Design the output shaft of a 955 rpm servo gearbox. Distances are from its free end.

- 0 to 40 mm: customer's end, 19 h6, with a 6 x 6 x 28 key centred in it and an M6 centre thread.
- 42.5 to 49.5 mm: a rubber lip seal for a 24 mm shaft.
- 51.5 to 66.5 and 108.5 to 123.5 mm: two ball bearings, 25 x 52 x 15. Their outer rings are held from outside, so the shaft must keep the inner rings apart.
- 134.25 to 142.25 mm: a carrier plate with an 18 mm bore drives the shaft.
- Load: 1,000 N sideways at 20 mm and 8.6 N m of torque, for 8,000 h.
- Dust and hose water reach the seal.
- 3,000 a year.

The side load governs. At the 19 mm shoulder the bending moment is 1,000 x 20 N mm, which gives 32 x 20,000 / (π x 19³) = 30 MPa, fully reversed each turn. Torsion adds under 10 MPa. Tempered 42CrMo4 carries that easily, notches included, and can be hardened locally.

The diameters rise from both ends to a 31 mm collar between the bearings, so each bearing is pushed on from its own end and stops on a 3 mm shoulder. The seats are 25.005 mm. Next to them the shaft is 24 mm, so a bearing slides over the seal's track without scratching it. That track is induction-hardened, because grit under the lip would groove soft steel.

The seal is pushed on over the track's front edge. A free lip measures about 23 mm, while a 0.3 mm chamfer like that of the other edges would start at 23.4 mm: the lip would catch there and tear, and let water in. So this edge has a smooth chamfer from 24 down to 21.5 mm, at 30 degrees to the axis. That takes 2.2 mm of the 2.5 mm in front of the seal.

The carrier's seat is 18.04 mm, a press fit. The keyway is 3.5 mm deep and slightly under 6 mm wide, so the key stays put. All is turned from bar, and the fits are ground.

CAD program (CadQuery, mm):

```python
"""Output shaft, built from the carrier's end at z = 0 to the free end at z = 142.25.

Sizes named *_Z are stations from the motor's rear cover; the carrier's end lies at CARRIER_Z.
"""

import math
import cadquery as cq

LEAD, SHAFT_EDGE = 0.5, 0.3  # lead-in chamfers
PRESS, LIGHT_PRESS = 0.04, 0.03  # press fits: on the diameter of the carrier's seat, and on the key's width
SHAFT_FIT = 0.005
PITCH = {2: 0.4, 2.5: 0.45, 3: 0.5, 4: 0.7, 5: 0.8, 6: 1}  # ISO coarse threads
DRILL_POINT = 140
COVER_T = 9
HOUSING_Z, HOUSING_L = COVER_T, 97
FLANGE_Z = HOUSING_Z + HOUSING_L
FLANGE_T = 9
CLIP_PLAY = 0.1
ADAPTER_Z, ADAPTER_T = FLANGE_Z + FLANGE_T, 2.6
GASKET_SQUEEZED = 0.8
RING_Z = ADAPTER_Z + ADAPTER_T + GASKET_SQUEEZED
RING_L = 43
GEAR_W = 12
GEAR_Z = RING_Z + (RING_L - GEAR_W) / 2
THRUST_T = 0.5
END_PLAY = 0.15
CARRIER_T = 8
CARRIER_BORE = 18
CARRIER_Z = GEAR_Z + GEAR_W + THRUST_T + END_PLAY
NOSE_Z = RING_Z + RING_L + GASKET_SQUEEZED
NOSE_CLIP_T = 2
NOSE_GROOVE_AT = 0.5
SHIM_T = 0.5
OUTPUT_BEARING = (25, 52, 15)  # 6205
OUTPUT_COLLAR_D = 31
BEARING_SPAN = 42
INNER_BEARING_Z = NOSE_Z + NOSE_GROOVE_AT + NOSE_CLIP_T + SHIM_T + CLIP_PLAY
OUTER_BEARING_Z = INNER_BEARING_Z + OUTPUT_BEARING[2] + BEARING_SPAN
SEAL = (24, 40, 7)  # its track lies below the bearing's seat
SEAL_LEAD_D, SEAL_LEAD_ANGLE = 21.5, 30  # smooth chamfer on the track's front edge, for a free lip of about 23; its angle is to the axis
NOSE_LAND_L = 2
SEAL_Z = OUTER_BEARING_Z + OUTPUT_BEARING[2] + NOSE_LAND_L
NOSE_PILOT_H = 3
NOSE_L = SEAL_Z + SEAL[2] + LEAD - NOSE_PILOT_H - NOSE_Z
OUTPUT_D, OUTPUT_L, OUTPUT_STEP = 19, 40, 2
OUTPUT_END_Z = NOSE_Z + NOSE_L + NOSE_PILOT_H + OUTPUT_STEP + OUTPUT_L
CENTRE_THREAD, CENTRE_DRILL, CENTRE_BORE, CENTRE_BORE_L, CENTRE_MOUTH = 16, 21, 6.4, 5, 9.6
KEY_W, KEY_L, KEYWAY_DEPTH = 6, 28, 3.5
KEY_Z, KEYWAY_W = OUTPUT_END_Z - OUTPUT_L / 2, KEY_W - LIGHT_PRESS


def turned(points):
    """A solid turned about the z axis, from the (diameter, z) corners of half its section."""
    return cq.Workplane("XZ").polyline([(d / 2, z) for d, z in points]).close().revolve(360, (0, 0, 0), (0, 1, 0))


def stepped(steps):
    """(diameter, z) corners of a stepped shaft that starts at z = 0, each outer edge chamfered."""
    corners, start = [], 0
    for i, (d, end) in enumerate(steps):
        before, after = steps[i - 1][0] if i else 0, steps[i + 1][0] if i + 1 < len(steps) else 0
        rise, fall = [min(SHAFT_EDGE, (d - other) / 2) for other in (before, after)]
        corners += [(d - 2 * rise, start), (d, start + rise)] if rise > 0 else [(d, start)]
        corners += [(d, end - fall), (d - 2 * fall, end)] if fall > 0 else [(d, end)]
        start = end
    return [p for p, q in zip(corners, [None, *corners]) if q is None or math.dist(p, q) > 1e-6]


def output_shaft_steps():
    """(diameter, end) of each step from the rear: carrier, neck, bearing, collar, bearing, seal, free end."""
    seat, width = OUTPUT_BEARING[0] + SHAFT_FIT, OUTPUT_BEARING[2]
    steps = [(CARRIER_BORE + PRESS, CARRIER_Z + CARRIER_T), (SEAL[0], INNER_BEARING_Z), (seat, INNER_BEARING_Z + width), (OUTPUT_COLLAR_D, OUTER_BEARING_Z),
             (seat, OUTER_BEARING_Z + width), (SEAL[0], OUTPUT_END_Z - OUTPUT_L), (OUTPUT_D, OUTPUT_END_Z)]
    return [(d, z - CARRIER_Z) for d, z in steps]


def centre_hole():
    """The 60 degree cone, the counterbore and the plain thread, going down from z = 0."""
    thread, drill = 6, 6 - PITCH[6]
    cone = (CENTRE_MOUTH - CENTRE_BORE) / 2 / math.tan(math.radians(30))
    point = math.tan(math.radians(DRILL_POINT / 2))
    return turned([
        (0, 0),
        (CENTRE_MOUTH, 0),
        (CENTRE_BORE, -cone),
        (CENTRE_BORE, -CENTRE_BORE_L),
        (thread, -CENTRE_BORE_L - (CENTRE_BORE - thread) / 2 / point),
        (thread, -CENTRE_THREAD),
        (drill, -CENTRE_THREAD),
        (drill, -CENTRE_DRILL),
        (0, -CENTRE_DRILL - drill / 2 / point),
    ])


steps = output_shaft_steps()
shaft_end = steps[-1][1]
track_end, clear_d = steps[-2][1], SEAL[0] + 1  # the seal's lead-in is cut from just outside the track
lead_l = (clear_d - SEAL_LEAD_D) / 2 / math.tan(math.radians(SEAL_LEAD_ANGLE))

seal_lead = turned([(SEAL_LEAD_D, track_end), (clear_d, track_end), (clear_d, track_end - lead_l)])
keyway = (
    cq.Workplane(cq.Plane(origin=(0, OUTPUT_D / 2, KEY_Z - CARRIER_Z), xDir=(0, 0, 1), normal=(0, 1, 0)))
    .slot2D(KEY_L, KEYWAY_W)
    .extrude(-KEYWAY_DEPTH)
)

result = (
    turned([(0, 0), *stepped(steps), (0, shaft_end)])
    .cut(seal_lead)
    .cut(centre_hole().translate((0, 0, shaft_end)))
    .cut(keyway)
)
```
